This is the gripper's body: it hangs under the drive and carries three rockers. Datum: centre of its top face.

- Rockers at 90°, 210° and 330°, 27.9 mm wide over their bosses and 12 mm high, on M4 cross screws (head 7.8 mm) at 47.5 mm radius, 56 mm down. They swing 29° and load each pivot with up to 20 N. Each carries a finger below that reaches out to 62 mm radius.
- A 48 mm hub rises between them to 21 mm below the datum.
- A 5 mm rod on the axis, in a 9 × 5 mm bush with its top 5.5 mm down. A sliding dog, 10 mm wide, from 10.5 mm behind the axis (toward 90°) to 17 mm before it, lands on the bush with 50 N.
- Drive plate: M3 at radius 25.5 (50°, 130°, 230°, 310°), 3 mm dowels at radius 22 (20°, 160°).
- Housing: M3 at radius 40 (60°, 120°, 240°, 300°), dowels at radius 40 (20°, 160°).

Indoor use above wet fruit, wiped down; 20 a year.

The loads are small and the shape is branched, so I print it in PLA, disc down and legs up, with the rocker slots open at the top of the print.

The disc is 110 mm across and 13 mm thick. That holds the dog's 5.8 mm deep way and the bush's seat, with 2.5 mm of floor under the bush. 50 N on that floor is 50 / (π × 8.95 × 2.5) = 0.7 MPa in shear. The bush stands 0.3 mm proud, so the dog meets bronze and not plastic.

Each leg is 36.5 mm wide with a 28.5 mm slot, which leaves 0.3 mm of play on each side of the rocker and 4 mm cheeks. A full countersink for the 7.8 mm head would leave 0.5 mm at the cheek's outer edge. I sink it to 6.2 mm only and let the head stand proud.

Bush seat and dowel holes are cut in one set-up. The pivot holes are drilled through both cheeks in line.

CAD program (CadQuery, mm):

```python
"""Frame."""

import math
import cadquery as cq

LEAD_IN = 0.4  # chamfer of mouths and ends that go together
FRAME_D = 110
FRAME_H = 63.5
DISC_T = 13
LEG_ANGLES = (90, 210, 330)
LEG_W = 36.5
LEG_INSIDE = 43  # centre line to a leg's flat inner face
SLOT_W = 28.5
SLOT_H = 25
PIVOT_R = 47.5
PIVOT_UP = 7.5  # above the end of the leg
PIVOT_HOLE = 4.2
PIVOT_SINK = 6.2  # a shallow countersink: the head stands proud
ROD_PASSAGE = 6
BUSH_L = 5
BUSH_TOP = -5.5
BUSH_SEAT, BUSH_PROUD = 8.95, 0.3
DOG_W = 10
DOG_R = 1
DOG_BACK = 10.5
FIN_TO = 17
WAY_FRONT, WAY_BACK = FIN_TO + 0.6, DOG_BACK + 1  # from the axis to the ends of the dog's way
DOWEL_R = 22
DOWEL_ANGLES = (20, 160)
DOWEL_DEPTH = 7.5
DOWEL_PRESS = 2.98
POST_R = 25.5
POST_ANGLES = (50, 130, 230, 310)
INSERT_D = 4
INSERT_HOLE = 8
BOARD_GAP = 0.6  # on each side of the dog
FOOT_R = 40
FOOT_ANGLES = (60, 120, 240, 300)
DOWELS = [(radius, angle) for radius in (DOWEL_R, FOOT_R) for angle in DOWEL_ANGLES]


def polar(radius, angle):
    return radius * math.cos(math.radians(angle)), radius * math.sin(math.radians(angle))


def ring(radius, angles):
    return [polar(radius, a) for a in angles]


# one leg, along +X
leg_corner = math.sqrt((FRAME_D / 2) ** 2 - (LEG_W / 2) ** 2)
leg = (
    cq.Workplane("XY")
    .moveTo(LEG_INSIDE, -LEG_W / 2)
    .lineTo(leg_corner, -LEG_W / 2)
    .threePointArc((FRAME_D / 2, 0), (leg_corner, LEG_W / 2))
    .lineTo(LEG_INSIDE, LEG_W / 2)
    .close()
    .extrude(-FRAME_H)
)
# slot for the rocker
leg = leg.cut(
    cq.Workplane("XY", origin=(PIVOT_R, 0, -FRAME_H))
    .rect(FRAME_D / 4, SLOT_W)
    .extrude(SLOT_H)
)
leg = leg.copyWorkplane(
    cq.Workplane("XZ", origin=(PIVOT_R, -LEG_W / 2, PIVOT_UP - FRAME_H))
).cskHole(PIVOT_HOLE, PIVOT_SINK, 90, depth=LEG_W + 1)

frame = cq.Workplane("XY").circle(FRAME_D / 2).extrude(-DISC_T)
for angle in LEG_ANGLES:
    frame = frame.union(leg.rotate((0, 0, 0), (0, 0, 1), angle))

# the dog's way
way = (
    cq.Workplane("XY")
    .center(0, (WAY_BACK - WAY_FRONT) / 2)
    .rect(DOG_W + 2 * BOARD_GAP, WAY_BACK + WAY_FRONT)
    .extrude(BUSH_TOP - BUSH_PROUD)
    .edges("|Z")
    .fillet(DOG_R)
)
top = cq.Workplane("XY")
frame = (
    frame.copyWorkplane(top)
    .hole(ROD_PASSAGE)
    .cut(way)
    .copyWorkplane(cq.Workplane("XY", origin=(0, 0, BUSH_TOP - BUSH_PROUD)))
    .cskHole(BUSH_SEAT, BUSH_SEAT + 2 * LEAD_IN, 90, depth=BUSH_L - BUSH_PROUD)
    .copyWorkplane(top)
    .pushPoints(ring(POST_R, POST_ANGLES) + ring(FOOT_R, FOOT_ANGLES))
    .hole(INSERT_D, INSERT_HOLE)
    .copyWorkplane(top)
    .pushPoints([polar(*place) for place in DOWELS])
    .cskHole(DOWEL_PRESS, DOWEL_PRESS + 2 * LEAD_IN, 90, depth=DOWEL_DEPTH)
)

result = frame
```
